A clock's strike is released by a lever that this cam raises and lets fall, at the hour and at the half hour. The cam turns with the minute hand, clockwise from the front; the hands are only ever set forward. The cam's axis is the datum. The lever pivots at x = −24.2, y = 0.5 mm, and its nose is 25.1 mm from that pivot. On the hour the nose must fall from x = 0, y = 7.2 mm. Exactly thirty minutes later it must fall from a radius of 6.1 mm. Between lifts it comes down to 3.5 mm. The lever is 1 mm thick and presses with well under 1 N. The cam's seat has a diameter of 4.525 mm and starts at a shoulder 0.1 mm behind the lever; the next part is 1.3 mm from that shoulder. 300 a year.

Two lobes of 7.2 and 6.1 mm rise from a base of 3.5 mm, which still leaves 1.25 mm round the bore. Each rise is spread over some 80 degrees, so the hands feel little load, and ends in a 12 degree dwell before the drop.

The nose travels on an arc. At 6.1 mm it stands 2.6 degrees further round than at 7.2 mm, so the second edge lies 177.4 degrees from the first, not 180. The lever then falls on the half hour.

As it falls, the nose also moves 0.74 mm toward the hour lobe. That drop face therefore leans back by 1.1 mm and stays clear.

With so light a load, 1.2 mm brass sheet will do. It covers the lever's thickness with 0.1 mm on either side. The outline is laser cut and the bore reamed to 4.5 mm for a press fit.

The model, in OpenSCAD:

```openscad
// Lifting cam. Drawn as it stands on the hour; the lower lobe lets off the half hour.

$fn = 96;

CENTRE = [0, 0];
CAM_T = 1.2;
LIFTER = [-24.2, 0.5];
CAM_LOW = 3.5;
CAM_HALF = 6.1;
CAM_HOUR = 7.2;
BORE_D = 4.5;
eps = 0.01;

nose = norm([0, CAM_HOUR] - LIFTER);

function polar(r, angle, at = [0, 0]) = at + r * [cos(angle), sin(angle)];

function bearing(a, b) = atan2(b[1] - a[1], b[0] - a[0]);

// The point ra from a and rb from b, left of the way from a to b.
function meet(a, ra, b, rb) =
    let (d = norm(b - a))
    polar(ra, bearing(a, b) + acos((ra ^ 2 + d ^ 2 - rb ^ 2) / (2 * ra * d)), a);

// Points of the arc from a through b to c, without a itself.
function arc(a, b, c) =
    let (
        half = atan2(cross(b - a, c - b), (b - a) * (c - b)),
        r = norm(c - a) / (2 * sin(half)),
        start = bearing(a, c) - half - 90,
        centre = polar(-r, start, a),
        n = ceil($fn * abs(half) / 180)
    )
    [for (i = [1:n]) polar(r, start + 2 * half * i / n, centre)];

function lobe(r, turn) =
    let (
        edge = bearing(CENTRE, meet(LIFTER, nose, CENTRE, r)) + turn,
        tip = polar(r, edge),
        heel = polar(r, edge - 12),
        foot = polar(CAM_LOW, turn - 5)
    )
    concat(
        [tip],
        arc(tip, polar(r, edge - 6), heel),
        arc(heel, polar((r + CAM_LOW) / 2, turn + 38), foot),
        arc(foot, polar(CAM_LOW, turn - 56.5), polar(CAM_LOW, turn - 108))
    );

module cam() {
    difference() {
        linear_extrude(CAM_T)
            polygon(concat(lobe(CAM_HOUR, 0), lobe(CAM_HALF, 180)));
        translate([0, 0, -eps])
            cylinder(d = BORE_D, h = CAM_T + 2 * eps);
    }
}

cam();
```
